One end of a 12 kg fuse canister stands on this foot, under a round stainless clamp 120.8 mm in diameter whose axis runs 70 mm above the mounting face. Two M10 bolts hold it, 70 mm to each side of the axis, and their row may lie up to 8 mm either way along the canister from its nominal place, which is 55 mm from the outer end of the 111 mm long clamp. A 2,224 N pull along the axis can reach the canister, and with the next bolt row 365 mm away it also lifts this foot by 2,224 × 70 / 365 = 427 N; the place floods, and 1,500 are needed a year.

The clamp is stainless and the foot has to be welded to it, so it is 304 too: one 3 mm blank, laser cut and bent once to an L.

The base is 164 by 50 mm. Its slots are 38 by 12 mm, long enough along the canister for the bolts' tolerance. The upright is 113.6 mm wide and has a saddle of 60.4 mm radius, which fits the clamp. It rises to 35 mm below the axis, so the saddle holds about 109 degrees of the clamp and offers 115 mm of weld.

The upright stands at the base's edge, clear of the nuts, and that offset bends the base. The row's nominal place is 4 mm outward of the slots' middle, which is itself 29.5 mm from the upright's. With the bolts 8 mm further out, 41.5 mm lie between their row and the upright, and the moment is 427 × 41.5 = 17,700 N·mm. The bend is 113.6 mm wide, so the stress is 17,700 / 170 = 104 MPa, about half of yield. The bend's inner radius is one thickness.

The model, in build123d:

```python
"""Tee foot."""

from build123d import *

body_r = 51
body_land_r = 58.6
squeeze, clamp_squeeze = 0.2, 1.2  # of the canister's rubber: where its other end is held, and under this clamp
thick, corner_r = 3, 2
clamp_r = body_land_r - clamp_squeeze
band_r = body_r - squeeze
foot_drop, foot_length, foot_width = 70, 164, 50
bolt_y = 70
slot_length, slot_width = 38, 12
cheek_y = band_r + thick


def outline(points):
    """A sketch through (u, v), or (u, v, radius) where the corner is round."""
    with BuildSketch() as sketch:
        Polygon(*[p[:2] for p in points], align=None)
        for u, v, radius in (p for p in points if len(p) == 3):
            fillet(sketch.vertices().sort_by_distance((u, v, 0))[0], radius)
    return sketch.sketch


def foot_base():
    with BuildSketch() as base:
        Rectangle(foot_width, foot_length)
        fillet(base.vertices(), corner_r)
        with Locations((0, -bolt_y), (0, bolt_y)):
            SlotOverall(slot_length, slot_width, mode=Mode.SUBTRACT)  # M10 or 3/8 in bolts at 365 x 140
    return base.sketch


web_half, web_root = cheek_y + thick, 2 * thick - foot_drop


def foot_web(saddle_r, top, *shoulder_r):
    """The upright of a foot, about the canister's axis."""
    with BuildSketch() as web:
        add(outline([(-web_half, web_root), (web_half, web_root), (web_half, top, *shoulder_r), (-web_half, top, *shoulder_r)]))
        Circle(saddle_r, mode=Mode.SUBTRACT)
    return web.sketch


tee_saddle = (clamp_r + thick, -35, 5)
web = foot_web(*tee_saddle)

with BuildPart() as bracket:
    with BuildSketch(Plane.XY.offset(-foot_drop)):
        add(foot_base())
    extrude(amount=thick)
    with BuildSketch(Plane.YZ.offset(foot_width / 2)):
        with Locations((0, thick / 2 - foot_drop)):
            Rectangle(2 * web_half, thick)
    revolve(axis=Axis((foot_width / 2, 0, web_root), (0, -1, 0)), revolution_arc=90)
    with BuildSketch(Plane.YZ.offset(foot_width / 2 + thick)):
        add(web)
    extrude(amount=thick)

result = bracket.part
```
